Middle body of a small position servo. Datum: centre of its lower face, x toward the output end, z up.
- It encloses motor and angle sensor, and carries off 3 W of motor heat.
- Motor: 17 mm across, 17 mm long, at x -10.5. It hangs from a plate in the case's top and may reach 0.9 mm below the lower face.
- Sensor holder: 13.2 mm square at x 10.2, under the plate; a 6 mm screw head at x 2.6. Wires run beside and below.
- The plate, 38.4 x 18 mm, corners R1.6, sinks in 1.4 mm. Its crush ribs span 38.7 x 18.3 mm. A 0.8 mm sealing cord lies round it on the rim.
- Lower cover: spigot 39.3 x 18.9 mm, R2.05, 0.7 mm high, ribs spanning 39.5 x 19.1 mm. A 0.6 mm cord on it is squeezed to 0.5.
- Both covers are 40.7 x 20.4 mm outside.
- Four M2 screws pass through at x ±17.6, y ±7.4.
- Mud and spray; 10,000 a year.

Heat decides the material: aluminium 6063-T6, which also extrudes well. Every inner opening runs straight through, so a hollow extrusion can be sawn to length, milled and anodised against the wet.

The height follows from the motor: 17 - 0.9 + 1.4 = 17.5 mm. Its bore is 17.2 mm, which leaves 0.1 mm all round for heat-conducting silicone and 1.6 mm of wall at the sides. A chamber of 15 x 15.8 mm takes the sensor and wires. A 7 mm throat joins it to the bore and clears the 6 mm screw head. The screws run in 2.6 mm channels that open into these rooms.

The upper recess is 38.6 x 18.2 mm, so the plate's ribs crush by 0.05 mm a side and centre it. The lower one, 39.4 x 19 mm, does the same for the spigot. It is 1.2 mm deep: 0.7 for the spigot and 0.5 for the squeezed cord. The outside matches the covers.

The model, in CadQuery:

```python
"""Case."""

import math
import cadquery as cq

LENGTH, WIDTH, CORNER_R = 40.7, 20.4, 0.8
SCREW_X, SCREW_Y = 17.6, 7.4
CORNERS = [(sx * SCREW_X, sy * SCREW_Y) for sx in (-1, 1) for sy in (-1, 1)]
OUTPUT_X, OUTPUT_CENTRES, PIN_CENTRES = 10.2, 11.4, 9.3
LONG_PIN_X = OUTPUT_X - OUTPUT_CENTRES
MOTOR_X = LONG_PIN_X - PIN_CENTRES  # the motor's axis, two gear centre distances from the output
BREAK = 0.1
PRESS = 0.03
CASE_H = 17.5
LOWER_RECESS_R, LOWER_RECESS_H, UPPER_RECESS_R, RECESS_H = 2.1, 1.2, 1.7, 1.4
CHANNEL_W, CHAMBER_X, CHAMBER_L, CHAMBER_W, THROAT_W, CUSP_R = 2.6, 3, 15, 15.8, 7, 0.5
MOTOR_BORE_D = 17.2  # heat-conducting silicone fills the gap round the motor


def rim(radius, height, z=0):
    """The block whose outline runs round the four case screws at that distance."""
    return (
        cq.Workplane("XY", origin=(0, 0, z))
        .box(2 * (SCREW_X + radius), 2 * (SCREW_Y + radius), height, centered=(True, True, False))
        .edges("|Z")
        .fillet(radius)
    )


def case_void(motor_bore_d):
    """Motor bore, potentiometer chamber and the four screw channels that open into them."""
    chamber = cq.Workplane("XY", origin=(CHAMBER_X, 0, 0)).box(
        CHAMBER_L, CHAMBER_W, CASE_H, centered=(False, True, False)
    )
    throat = cq.Workplane("XY", origin=(MOTOR_X, 0, 0)).box(
        OUTPUT_X - MOTOR_X, THROAT_W, CASE_H, centered=(False, True, False)
    )
    bore = cq.Workplane("XY", origin=(MOTOR_X, 0, 0)).circle(motor_bore_d / 2).extrude(CASE_H)
    void = chamber.union(throat).union(bore)
    for x, y in CORNERS:
        channel = (
            cq.Workplane("XY")
            .center(x - math.copysign(CHANNEL_W, x), y - math.copysign(CHANNEL_W, y))
            .slot2D(2 * math.hypot(CHANNEL_W, CHANNEL_W) + CHANNEL_W, CHANNEL_W, math.copysign(45, x * y))
            .extrude(CASE_H)
        )
        void = void.union(channel)

    def is_corner(edge):
        c = edge.Center()
        return min(math.dist((c.x, c.y), p) for p in CORNERS) > CHANNEL_W / 2 + PRESS

    return void.edges("|Z").filter(is_corner).fillet(CUSP_R)


case = (
    cq.Workplane("XY")
    .box(LENGTH, WIDTH, CASE_H, centered=(True, True, False))
    .edges("|Z")
    .fillet(CORNER_R)
    .cut(rim(LOWER_RECESS_R, LOWER_RECESS_H))
    .cut(rim(UPPER_RECESS_R, RECESS_H, CASE_H - RECESS_H))
    .faces("<Z or >Z")
    .edges()
    .chamfer(BREAK)
    .cut(case_void(MOTOR_BORE_D))
)

result = case
```
